Each flight of a pool ladder stands on one of these feet, which is also its lowest step: it joins two legs, spreads a 1,110 N bather on the ground or on a vinyl pool liner, and has its top about 43 mm up, under wet bare feet. Measured from the middle of the foot at ground level, the legs' ends are vertical tenons of 70 x 40 mm, narrowing at 1° a side to 69 x 40 mm at the bottom, centred 260 mm to either side and 5 mm toward the ladder's middle; they reach down to 4.5 mm above the ground, have a round groove of 6.3 mm radius, 1.7 mm deep and 31 mm long, in the middle of each broad face at 22 mm, and must hold without tools. On the flight in the pool a barrier's tongue, 12 mm thick, 30 mm long and 190 mm wide, lies under the edge that faces the ladder's middle, 61 mm from the middle of the foot, and is screwed up into the foot with two 4.8 x 25 mm tapping screws 16 mm in from that edge, 55 mm either side of centre; 40,000 feet a year are needed, all alike.

The foot has to be broad, smooth and hollow, and needs two deep pockets, so I blow it lengthwise in HDPE: 608 x 122 x 42 mm with a 3.5 mm mean wall. About 46,000 mm² of the underside lies flat, between the rounded edges, the cones and the recess, so a bather presses the liner with only about 0.024 MPa. The outer edges are rounded to 7 mm, and the rim of the recess for the barrier's tongue to 3 mm, like the rims of the cones: left sharp, it could cut the liner that it lies on.

The pockets are 37.5 mm deep with 1° of draft and about 0.55 mm of play at each broad face of the tenon at the bottom, and 0.25 mm at each narrow one. Round beads stand 2.3 mm out of their walls and reach about 1.45 mm into the legs' grooves. They are round so that the hot skin can form over them and strip off the mould.

Eight cones rise from the underside and weld the two skins together along the middle, so the top does not sag under a heel. Low six-sided pads, 1.5 mm high, give grip. A recess 12 mm high takes the barrier's tongue flush with the ground. An 8 mm hole below at each end lets water in, and a 3.5 mm vent lets air out.

The part in CadQuery (millimetres):

```python
"""Bottom tread. The origin is the middle of the foot, 21 mm above the ground; Z points up, Y along the foot, and -X to the ladder's middle."""

from math import cos, radians, sin, tan
import cadquery as cq

WALL = 3.5  # mean wall; the corners come out thinner
POOL = 1.8  # the melt rounds the inside corners
DRAFT, GAP, BREAK = 2, 0.5, 3
PILOT = 3.6
SLEEVE_D, SLEEVE_L = 3.4, 7  # pins in the moulds draw the skin into sleeves round the pilot holes
NECK_D = 10.5
FLOOD, VENT = 8, 3.5  # water goes in below and air out above, through holes too small for a child's finger
FLOOR, POCKET_PLAY, POCKET_DRAFT = 4.5, 0.55, 1  # pockets for the legs' tenons
BEAD_R = 6
BEAD_H = 2.3
BEAD_L = 22
SNAP_Z = 22
LEAN, LEG_X, LEG_Y = 14.5, 537, 260
COS = cos(radians(LEAN))
TAN = tan(radians(LEAN))
LEG_W = 68
LEG_T = 40
TREAD_DRAFT = 8
FOOT_X, FOOT_W, FOOT_L, FOOT_T = 531, 122, 608, 42
CELL, CELL_GAP, CELL_H = 32, 1.5, 1.5
CELL_ROW = CELL * cos(radians(30))
LAP_L, LAP_T, LAP_SCREW_X, LAP_SCREW_Y = 30, 12, 16, 55  # lap joint with the barrier base
BASE_W = 196
UP = (0, 0, 1)
SIDES = (1, -1)


def slope_of(angle):
    return tan(radians(angle))


def leg_x(z):
    return LEG_X - z * TAN


def rounded(length, width, radius, by):
    """A rounded rectangle, grown by a margin all round."""
    return cq.Sketch().rect(length + 2 * by, width + 2 * by).vertices().fillet(radius + by)


def prism(outline, z, height, slope, radius=0):
    """A solid that narrows from level z over its height (negative: downward) to a round edge."""
    part = cq.Workplane("XY").placeSketch(outline).extrude(abs(height), taper=slope)
    if radius > 0:
        part = part.faces(">Z").edges().fillet(radius)
    if height < 0:
        part = part.mirror("XY")
    return part.translate((0, 0, z))


def slab(length, width, corner, thick, radius, skin, slope=DRAFT):
    """A round-edged plate, drafted both ways from the parting plane."""
    outline = rounded(length, width, corner, -skin / cos(radians(slope)))
    half = prism(outline, 0, thick / 2 - skin, slope, max(radius - skin, POOL))
    return half.union(half.mirror("XY"))


def dent(length, width, corner, z, depth, skin, slope=DRAFT):
    """Cutter for a drafted recess in the face at level z, starting 10 above it."""
    way = 1 if z > 0 else -1
    outline = rounded(length, width, corner, skin / cos(radians(slope)) + 10 * slope_of(slope))
    return prism(outline, z + way * 10, -way * (10 + depth + skin), slope, skin)


def round_dents(places, d, z, depth, skin, slope=DRAFT):
    """Cutters for round drafted recesses from below, in the face at level z."""
    height = 10 + depth + skin
    r = d / 2 + skin / cos(radians(slope)) + 10 * slope_of(slope)
    pin = cq.Workplane(obj=cq.Solid.makeCone(r, r - height * slope_of(slope), height, cq.Vector(0, 0, z - 10)))
    if skin:
        pin = pin.faces(">Z").edges().fillet(skin)
    return cq.Workplane("XY").pushPoints(places).eachpoint(lambda loc: pin.val().moved(loc))


def sleeves(places, z, skin):
    """Cutters for the sleeves that screws bite in, in the face at level z. The skin is a little thinner over a pin's tip."""
    return round_dents(places, SLEEVE_D, z, SLEEVE_L - skin / 14, skin)


def cones(places, thick, skin):
    """Cutters for cones from below. Each welds the two skins together under a grip pad, so that the top bears a foot."""
    return round_dents(places, 36, -thick / 2, thick - 4, skin, 20)


def honeycomb(rows, columns, z, skin):
    """Six-sided grip pads with gentle flanks on level z."""
    slope = 54
    r = ((CELL - CELL_GAP) / 2 - skin * slope_of(45 - slope / 2)) / cos(radians(30))
    corners = [(r * cos(radians(a)), r * sin(radians(a))) for a in range(30, 390, 60)]
    pad = prism(cq.Sketch().polygon(corners + corners[:1]), z - skin, CELL_H, slope)
    spots = [(CELL * (n - (rows - 1 - k % 2) / 2), CELL_ROW * (k - columns // 2)) for k in range(columns) for n in range(rows - k % 2)]
    return cq.Workplane("XY").pushPoints(spots).eachpoint(lambda loc: pad.val().moved(loc))


def pocket_width(thick, z):
    return thick + 2 * (POCKET_PLAY + (z - FLOOR) * slope_of(POCKET_DRAFT))


def pocket(length, thick, skin):
    return dent(length + GAP, pocket_width(thick, FOOT_T), 4, FOOT_T / 2, FOOT_T - FLOOR, skin, POCKET_DRAFT)


def pocket_beads(thick, skin):
    """The two beads of a pocket, along X and either side of the tenon."""
    r, end = BEAD_R - skin, BEAD_L / 2
    k = r * cos(radians(45))
    bead = (
        cq.Workplane("XY", origin=(0, pocket_width(thick, SNAP_Z) / 2 + BEAD_R - BEAD_H, SNAP_Z - FOOT_T / 2))
        .moveTo(-end - r, 0)
        .threePointArc((-end - k, k), (-end, r))
        .lineTo(end, r)
        .threePointArc((end + k, k), (end + r, 0))
        .close()
        .revolve(360, (0, 0), (1, 0))
    )
    return [bead, bead.mirror("XZ")]


LAP_PILOTS = [(LAP_SCREW_X - FOOT_W / 2, y * LAP_SCREW_Y) for y in SIDES]


def bottom_tread_form(skin):
    places = [(leg_x(FOOT_T) - FOOT_X, y * LEG_Y, 0) for y in SIDES]
    foot = slab(FOOT_W, FOOT_L, 12, FOOT_T, 7, skin, TREAD_DRAFT)
    for place in places:
        foot = foot.cut(pocket(LEG_W / COS, LEG_T, skin).translate(place))
    if not skin:  # the mouths of the pockets
        x, y, z = FOOT_W / 2 - 12, FOOT_L / 2 - 12, FOOT_T / 2
        foot = foot.edges(cq.selectors.BoxSelector((-x, -y, z - 1), (x, y, z + 1))).fillet(BREAK)
    for place in places:
        for bead in pocket_beads(LEG_T, skin):
            foot = foot.union(bead.translate(place))
    if skin:  # where the beads meet the pocket walls
        wall = pocket_width(LEG_T, SNAP_Z) / 2 + skin

        def at_bead(edge):
            c = edge.Center()
            return (
                abs(c.x - places[0][0]) < BEAD_L / 2 + BEAD_R - skin
                and abs(abs(abs(c.y) - LEG_Y) - wall) < 0.5
                and abs(c.z - (SNAP_Z - FOOT_T / 2)) < BEAD_R - skin + 0.5
            )

        foot = foot.edges().filter(at_bead).fillet(skin)
    foot = foot.cut(dent(2 * LAP_L + 4, BASE_W, 5, -FOOT_T / 2, LAP_T, skin).translate((-FOOT_W / 2, 0, 0)))
    if not skin:  # the rim of the recess, which lies on the pool's liner
        y, z = BASE_W / 2 + 1, -FOOT_T / 2
        foot = foot.edges(cq.selectors.BoxSelector((-FOOT_W / 2, -y, z - 1), (0, y, z + 1))).fillet(BREAK)
    foot = foot.cut(sleeves(LAP_PILOTS, LAP_T - FOOT_T / 2, skin))
    foot = foot.union(honeycomb(3, 15, FOOT_T / 2, skin))
    foot = foot.cut(cones([(0, k * CELL_ROW) for k in range(-7, 8, 2)], FOOT_T, skin))

    # the rims of the cones, below and, inside, also in the grip pads
    levels = (skin - FOOT_T / 2, FOOT_T / 2 + CELL_H - skin)
    foot = (
        foot.edges("%CIRCLE")
        .filter(lambda e: abs(e.Center().x) < 0.1 and min(abs(e.Center().z - z) for z in levels) < 0.01)
        .fillet(1 if skin else BREAK)
    )

    # the blow pin's neck, trimmed flush, stays as a small hole
    neck = cq.Workplane("XZ", origin=(0, FOOT_L / 2 + skin / 4, 0)).circle(NECK_D / 2 - skin / 4).extrude(6)
    if skin:
        neck = neck.cut(
            cq.Workplane(obj=cq.Solid.makeTorus(NECK_D / 2, skin, cq.Vector(0, FOOT_L / 2 - 0.3, 0), cq.Vector(0, 1, 0)))
        )
    return foot.union(neck)


BOTTOM_TREAD_HOLES = [*[((*at, LAP_T - FOOT_T / 2), UP, PILOT, 14) for at in LAP_PILOTS], ((2 - FOOT_W / 2, 0, FOOT_T / 2 - 8), (1, 0, 0), VENT, 6),
                      *[((CELL, y * 6 * CELL_ROW, -FOOT_T / 2), UP, FLOOD, 6) for y in SIDES]]

outside, room = bottom_tread_form(0), bottom_tread_form(WALL)
part = outside.cut(room)
for at, way, d, depth in BOTTOM_TREAD_HOLES:
    start = cq.Vector(*at) - cq.Vector(*way) * 2
    part = part.cut(cq.Workplane(obj=cq.Solid.makeCylinder(d / 2, depth + 2, start, cq.Vector(*way))))

result = part
```
